- Holds a small laser sensor between the forks of a driverless truck, so that it looks into a pallet's pockets.
- Datum: the front face of the fork carrier, its centreline, and the ground with the forks down.
- The carrier's lower edge is at z = 101. The plate is fixed to its front face.
- Sensor: 0.3 kg, 50 mm high, 32 mm deep, with its axis at z = 65. Its ears span 126 mm across, are 6 mm thick, and take two M5 × 12 screws at y = ±55.
- The forks' front faces, which stop the pallet, lie 40 mm ahead of the carrier. The sensor must stay behind them.
- The forks can be slid inward until their inner sides are at y = ±85.
- Keep at least 25 mm above the ground.
- 200 a year.

The depth decides the thickness. A 6.35 mm plate plus the 32 mm sensor makes 38.4 mm, so a pallet meets the forks 1.6 mm before it meets the sensor. The next plate up, 9.5 mm, would push the sensor out in front.

The same 6.35 mm takes the M5 threads. The 12 mm screws pass 6 mm of ear and use 6 mm of plate, so they don't stand out behind.

The plate is 132 mm wide, just over the sensor's ears, which leaves 19 mm to each fork in its inner position. It overlaps the carrier by 35 mm for the weld and hangs down to z = 38, behind the whole sensor.

S235 is ample for 0.3 kg. It is a flat laser-cut piece with 8 mm corners and two holes drilled in a jig; a folded bracket would only use up depth.

The model, in OpenSCAD:

```openscad
// Laser plate.
//
// x runs rearward from the truck's load axle, so the carrier's front face is at x = -273; y = 0 is the centreline and z = 0 the ground.

$fn = 96;

T6 = 6.35;
FORK_X = -313;
FORK_T = 40;
FORK_Z = 25;
CARRIER_X = FORK_X + FORK_T;
CARRIER_Z = FORK_Z + 76;
LASER_Z = 65;

// Pallet laser
LASER_HEIGHT = 90;
LASER_HOLE = 5;

low = LASER_Z - 27;
high = CARRIER_Z + 35;
eps = 0.1;

module panel(u, v, width, height, radius) {
    translate([u, v])
        offset(r = radius)
            square([width - 2 * radius, height - 2 * radius], center = true);
}

// Extrudes an end view (y, z) rearward from x.
module across(x, thickness) {
    translate([x, 0, 0])
        rotate([90, 0, 90])
            linear_extrude(height = thickness)
                children();
}

module ear_holes() {
    for (side = [-1, 1])
        translate([CARRIER_X - T6 - eps, side * (LASER_HEIGHT + 20) / 2, LASER_Z])
            rotate([0, 90, 0])
                cylinder(d = LASER_HOLE, h = T6 + 2 * eps);
}

difference() {
    across(CARRIER_X - T6, T6)
        panel(0, (low + high) / 2, 132, high - low, 8);
    ear_holes();
}
```
